Both antennas and the radio receiver of a small quadcopter sit at its tail, on this part. Datum: centre line, y aft from the craft's middle, z up from the ground.

It fits between walls at x = ±10, which end at y = 86.2, under a plate at z = 31.5. At y = 74.5, z = 16 each wall has a 2.2 mm screw hole in a conical seat, 4.2 to 3.0 mm wide and 0.5 deep. It must stay put before the screws are in.

The video antenna's 6.35 mm socket, with M2 flange holes 12.2 mm apart, points aft and 35° up from y = 93.5, z = 38.2. The control antenna lies across at y = 107, z = 29.3, with soft arms in 4.8 mm sleeves. The receiver, 11 x 18 x 4 mm, lies lengthwise at y = 62, z = 25.5 to 29.5. Battery leads rise at x = ±2.9, y = 84.5.

Crashes bend the 60 mm video antenna. 5,000 a year.

A rigid holder would pass every crash on to the antenna's socket, so I mould it in TPU, which gives way and doesn't screen radio.

Two 2 mm side walls lie against the craft's walls, joined by two decks under the plate; the battery leads rise behind these. Conical pips click into the seats and hold the part. Behind each pip a boss, 4.8 mm long with the side wall, with a 1.6 mm pilot hole takes a thread-forming screw.

Past the ends of the walls the sides step outward and become 3.2 mm arms with closed eyes. Their 4.6 mm holes grip the 4.8 mm sleeves, and the soft antenna is threaded through. A strap below the gap between the decks presses the receiver up against both, with 0.2 mm of squeeze.

The socket's plate is 2.5 mm thick, and an arch round it stiffens it. Its slanted holes don't lie along the mould's opening, so they are drilled in a jig; side slides form the eyes, pips and screw holes.

The part in CadQuery (millimetres):

```python
"""Antenna holder. It lies between the craft's walls under the plate. Its slanted plate takes the video antenna's SMA socket, its closed eyes the control antenna (a dipole), its strap the receiver."""

from math import acos, atan2, cos, degrees, hypot, radians, sin, tan
import cadquery as cq

FOOT_T, BOTTOM_T, POST_L, TOP_T = 3, 3.5, 25, 2
FLOOR_Z = FOOT_T + BOTTOM_T  # floor of the craft
ROOF_Z = FLOOR_Z + POST_L  # underside of the plate over this part
TOP_Z = ROOF_Z + TOP_T
END_POST = (13.5, 82.7)
M2_CLEAR = 2.2
DRAFT = 0.6
SLEEVE_R = 3.5
CHEEK_X = END_POST[0] - SLEEVE_R  # half of the 20 mm between the walls
PIVOT_Y = 74.5
PIVOT_Z = 16
PIP_D = (4, 2.8)
PIP_H = 0.5
HOLDER_FRONT, HOLDER_T = 54, 2
HOLDER_DECKS = [(HOLDER_FRONT, 60.5), (65, 77.5)]
HOLDER_BOSS_D, HOLDER_BOSS_L, PILOT_D = 5.5, 5, 1.6
SHOULDER_Y, ARM_X, ARM_T, ARM_TOP = 86.6, 12.7, 3.2, (94.5, 34.5)
HOLDER_EDGE = [(HOLDER_FRONT, ROOF_Z - 3), (PIVOT_Y - 5, 12), (PIVOT_Y + 5, 12), (SHOULDER_Y, 19.5), (98, 23.5)]  # its lower edge, (y, z)
DIPOLE_Y = 107
DIPOLE_Z = 29.3
EYE_R = 4.9
EYE_D = 4.6
SMA_Y, SMA_Z, SMA_RISE = 93.5, 38.2, 35
SMA_PLATE_T, SMA_PLATE_FOOT = 2.5, 7  # the plate reaches so far down from the socket
HOOD_FRONT, HOOD_LEAN = 88.4, 4
HOOD = [(ARM_X + 1.5, ROOF_Z - 1), (ARM_X + 0.6, 34.5), (10.5, 40.7), (4.5, 43.1)]  # the arch round the plate, from the front: (x, z)
SMA_HOLES = 12.2
SMA_HOLE = 6.5
RECEIVER = (11, 18, 4)
RECEIVER_GRIP = 0.2
RECEIVER_Z = ROOF_Z - HOLDER_T - RECEIVER[2]
STRAP_Y, STRAP_Z = (61.2, 64.3), RECEIVER_Z + RECEIVER_GRIP
SMA_PLANE = cq.Plane((0, SMA_Y, SMA_Z), (-1, 0, 0), (0, cos(radians(SMA_RISE)), sin(radians(SMA_RISE))))


def polar(r, angle, centre=(0, 0)):
    return centre[0] + r * cos(radians(angle)), centre[1] + r * sin(radians(angle))


def whole(half):
    """The full outline from its right-hand half."""
    return half + [(-x, y) for x, y in reversed(half) if x]


def holder_sma_holes():
    plate = cq.Workplane(SMA_PLANE).workplane(offset=-SMA_PLATE_T)
    return (
        plate.circle(SMA_HOLE / 2)
        .pushPoints([(-SMA_HOLES / 2, 0), (SMA_HOLES / 2, 0)])
        .circle(M2_CLEAR / 2)
        .extrude(SMA_PLATE_T)
    )


def holder_prism(plan):
    """An upright wall of the holder, from its plan at the screws' height; it leans in and aft by the draft."""
    lean = cq.Vector(-tan(radians(DRAFT)), tan(radians(DRAFT)), 1)
    origin = cq.Vector(0, 0, PIVOT_Z) - lean * PIVOT_Z
    outline = cq.Wire.makePolygon([origin + cq.Vector(x, y, 0) for x, y in plan], close=True)
    return cq.Workplane(obj=cq.Solid.extrudeLinear(outline, [], lean * (2 * TOP_Z)))


def hood_arch(inset=0.0):
    """The arch round the SMA plate, drawn from the front; inset, it is open below."""
    foot = (HOOD[0][0], HOOD[0][1] - 2 * inset)
    outline = cq.Workplane("XZ").polyline(whole([foot, *HOOD[1:]])).close()
    if inset:
        outline = outline.offset2D(-inset, "intersection")
    return (
        outline.extrude(-DIPOLE_Y)
        .edges("|Y")
        .filter(lambda e: e.Center().z > HOOD[1][1] + 1)
        .fillet(5 - inset)
    )


def holder_hood():
    """The slanted plate of the SMA socket, and the arch that stiffens it."""
    behind_plate = cq.Workplane(SMA_PLANE).workplane(offset=-SMA_PLATE_T).rect(60, 60).extrude(-40)
    hollow = hood_arch(HOLDER_T).intersect(behind_plate)
    above_foot = (
        cq.Workplane(SMA_PLANE)
        .center(0, -SMA_PLATE_FOOT)
        .rect(60, 40, centered=(True, False))
        .extrude(-40)
    )
    front = cq.Plane((0, HOOD_FRONT, ROOF_Z), (1, 0, 0), (0, *polar(1, -HOOD_LEAN)))
    aft = cq.Workplane(front).rect(60, 60).extrude(40)
    return hood_arch().intersect(above_foot).intersect(aft).cut(hollow)


inner, outer, end = CHEEK_X - HOLDER_T, ARM_X + ARM_T, DIPOLE_Y + 2 * EYE_R
wall = holder_prism([(inner, 0), (CHEEK_X, 0), (CHEEK_X, SHOULDER_Y), (outer, SHOULDER_Y), (outer, end),
                     (ARM_X, end), (ARM_X, SHOULDER_Y + HOLDER_T), (inner, SHOULDER_Y + HOLDER_T)])
holder = (
    cq.Workplane("YZ")
    .polyline([*HOLDER_EDGE, (DIPOLE_Y, DIPOLE_Z - EYE_R)])
    .threePointArc((DIPOLE_Y + EYE_R, DIPOLE_Z), (DIPOLE_Y, DIPOLE_Z + EYE_R))
    .lineTo(*ARM_TOP)
    .lineTo(SHOULDER_Y, ROOF_Z)
    .lineTo(HOLDER_FRONT, ROOF_Z)
    .close()
    .moveTo(DIPOLE_Y, DIPOLE_Z)
    .circle(EYE_D / 2)
    .extrude(2 * outer)
    .intersect(wall)
)

# screw boss: round below, its flanks tangent to the circle and widening to the roof
boss_r, boss_x, boss_top = HOLDER_BOSS_D / 2, (HOLDER_BOSS_D + 0.4) / 2, ROOF_Z - PIVOT_Z
flank = atan2(boss_top - 1, boss_x) - acos(boss_r / hypot(boss_x, boss_top - 1))
tx, tz = polar(boss_r, degrees(flank))
boss = (
    cq.Workplane("YZ", origin=(CHEEK_X - HOLDER_BOSS_L, PIVOT_Y, PIVOT_Z))
    .moveTo(-tx, tz)
    .threePointArc((0, -boss_r), (tx, tz))
    .lineTo(boss_x, boss_top - 1)
    .lineTo(boss_x, boss_top)
    .lineTo(-boss_x, boss_top)
    .lineTo(-boss_x, boss_top - 1)
    .close()
    .extrude(HOLDER_BOSS_L - 1)
)
boss_end = CHEEK_X - HOLDER_BOSS_L + 0.2
holder = holder.union(boss).cut(holder_prism([(0, 0), (boss_end, 0), (boss_end, end), (0, end)]))

pivot = (CHEEK_X, PIVOT_Y, PIVOT_Z)
pip = cq.Solid.makeCone(PIP_D[0] / 2, PIP_D[1] / 2, PIP_H, cq.Vector(*pivot), cq.Vector(1, 0, 0))
pip_root = cq.Workplane("YZ", origin=pivot).circle(PIP_D[0] / 2).extrude(-PIP_H)
pilot = (
    cq.Workplane("YZ", origin=(CHEEK_X + PIP_H, PIVOT_Y, PIVOT_Z))
    .circle(PILOT_D / 2)
    .extrude(-(PIP_H + HOLDER_BOSS_L))
)
holder = holder.union(pip_root).union(cq.Workplane(obj=pip)).cut(pilot)

side, low, high = (RECEIVER[0] - RECEIVER_GRIP) / 2, STRAP_Z - HOLDER_T, STRAP_Z + 2.5
strap = (
    cq.Workplane("XZ", origin=(0, STRAP_Y[0], 0))
    .polyline([(0, low), (inner + 0.5, low), (inner + 0.5, high), (side + 0.1, high), (side, STRAP_Z), (0, STRAP_Z)])
    .close()
    .extrude(STRAP_Y[0] - STRAP_Y[1])
)
holder = holder.union(strap).mirror("YZ", union=True)

for y0, y1 in HOLDER_DECKS:
    deck = cq.Workplane("XY", origin=(0, (y0 + y1) / 2, ROOF_Z)).rect(2 * inner, y1 - y0).extrude(-HOLDER_T)
    holder = holder.union(deck)
holder = holder.union(holder_hood()).cut(holder_sma_holes())

result = holder
```
